Each side brush of a robot vacuum cleaner hangs on the last gear of its gearbox; there are two per cleaner, so 100,000 a year. Heights are in mm from the chassis's underside above the brush. The gearbox's acetal bearing starts at 0.3 and is 5.8 mm in bore up to 3.2, then widens to 6.2 at its top, 9.3, which carries the wheel. A blind 4.2 mm bore in the lid runs from 18.1 to 21.0 and takes upward thrust. The gear is driven 3.5:1 by an acetal pinion of 12 teeth, module 0.5, shifted by +0.3, at 13.5 mm centre distance and between 9.2 and 12.2 in height. The pinion's own 42-tooth wheel lies over it, from 12.2 to 14.6, and comes within 2.7 mm of this gear's axis. Below, the brush hub has a hexagonal socket 4.92 mm across flats from -1.1 to -5.3, and a 2.2 mm tapping screw pulls it up. Torque is 0.025 N m, 0.08 at a jam, at 150 rpm, in dust and hair.

3.5 × 12 gives 42 teeth, shifted by -0.3 so that the centre distance stays 13.5. At a jam the teeth carry 0.08 / 0.0105 = 7.6 N, about 20 MPa on a 2.2 mm face. Nylon bears that, and it runs dry on the acetal pinion and bearing better than acetal on acetal would.

Wheel, shaft and hexagon are one injection moulding, so no joint has to pass the torque. The shaft is 5.6 mm in the lower bearing and 4 mm in the lid. Its top ends 0.1 mm below the blind bore's floor, which takes the thrust.

The hexagon is 4.8 across flats and 4.5 long, of which 4.2 lie in the hub. It runs on 0.3 mm above the hub, to -0.8, where the shaft is 5.6 mm thick and covers the corners. If it ended level with the hub, its six corners would stand out 0.27 mm beyond the shaft's chamfered end, and the lower mould half couldn't draw past them. A 1.7 mm hole, 7 deep, takes the screw, and another hole from above keeps the shaft from being a thick lump.

The hub bears on the hexagon's end, so the gate lies in a groove 1 mm deep there. Its stub must stay inside the groove.

The part in CadQuery (millimetres):

```python
"""Brush gear, upright on the z axis. z = 0 is the floor; the brief's heights start at z = 11.5."""

import math
import cadquery as cq

FINE_DRAFT = 0.6
SMALL_PILOT = 1.7
MODULE, PINION, WHEEL, SHIFT, BACKLASH = 0.5, 12, 42, 0.3, 0.08
FACE = 2.4
VESTIGE = 0.5
BRUSH_ROOF = 11.5
BRUSH_HEX_Z = (6.2, 10.4)
BRUSH_HEX_AF = 4.8
BOX_Z = (19, 31.4)
BOX_LEVELS = (20.9, 23.7, 26.4)


def polar(r, angle):
    return r * math.cos(math.radians(angle)), r * math.sin(math.radians(angle))


def teeth(module, count, z):
    """Involute teeth of 20 degrees, one on +x. Pinions are shifted out, wheels in."""
    shift, alpha, pitch = SHIFT if count == PINION else -SHIFT, math.radians(20), module * count / 2
    base, tip, root = pitch * math.cos(alpha), pitch + module * (0.95 + shift), pitch - module * (1.25 - shift)

    def involute(a):
        return math.tan(a) - a

    def half(r):
        thickness = module * (math.pi / 2 + 2 * shift * math.tan(alpha)) - BACKLASH / 2
        return math.degrees(thickness / (2 * pitch) + involute(alpha) - involute(math.acos(min(base / r, 1))))

    middle = (max(root, base) + tip) / 2 - 0.1 * module
    profile = cq.Workplane("XY", origin=(0, 0, z)).moveTo(*polar(root, -half(root)))
    for k in range(count):
        at, following = k * 360 / count, (k + 1) * 360 / count
        profile = (
            profile.threePointArc(polar(middle, at - half(middle)), polar(tip, at - half(tip)))
            .lineTo(*polar(tip, at + half(tip)))
            .threePointArc(polar(middle, at + half(middle)), polar(root, at + half(root)))
        )
        if k < count - 1:
            profile = profile.lineTo(*polar(root, following - half(root)))
    return profile.close()


def spun(*profile):
    """A profile of (r, z) turned about the z axis."""
    return cq.Workplane("XZ").polyline(profile).close().revolve(360, (0, 0, 0), (0, 1, 0))


low, top = BOX_LEVELS[0], BOX_Z[1] + 1

wheel = teeth(MODULE, WHEEL, low).extrude(FACE - 0.2)
shaft = spun(
    (0, BRUSH_HEX_Z[1]),
    (2.5, BRUSH_HEX_Z[1]),
    (2.8, BRUSH_HEX_Z[1] + 0.3),
    (2.8, BRUSH_ROOF + 3.2),
    (2.9, low + 1),
    (2.12, low + 1),
    (2, BOX_Z[1] - 2.2),
    (2, top - 0.3),
    (1.7, top),
    (0, top),
)

# runs up past the shaft's chamfer, so that its corners don't catch in the mould
hexagon = (
    cq.Workplane(cq.Plane((0, 0, BRUSH_HEX_Z[1] + 0.3), (1, 0, 0), (0, 0, -1)))
    .polygon(6, BRUSH_HEX_AF / math.cos(math.radians(30)))
    .extrude(BRUSH_HEX_Z[1] + 0.3 - BRUSH_HEX_Z[0], taper=FINE_DRAFT)
)

bore_end = BRUSH_ROOF + 5
bore = spun(
    (0, top),
    (1, top),
    (1 - (top - bore_end) * math.tan(math.radians(FINE_DRAFT)), bore_end),
    (0, bore_end),
)

# Cored hole with a lead-in and draft for the screw
depth = 7
taper = depth / 200
pilot = spun(
    (0, BRUSH_HEX_Z[0]),
    (SMALL_PILOT / 2 + 0.3, BRUSH_HEX_Z[0]),
    (SMALL_PILOT / 2 + taper, BRUSH_HEX_Z[0] + 0.3),
    (SMALL_PILOT / 2 - taper, BRUSH_HEX_Z[0] + depth),
    (0, BRUSH_HEX_Z[0] + depth),
)

# sinks the gate under the face that the hub bears on
gate = (
    cq.Workplane("XY", origin=(0, 0, BRUSH_HEX_Z[0]))
    .center(BRUSH_HEX_AF / 2, 0)
    .rect(BRUSH_HEX_AF, 2)
    .extrude(2 * VESTIGE, taper=10)
)

result = wheel.union(shaft).union(hexagon).cut(bore).cut(pilot).cut(gate)
```
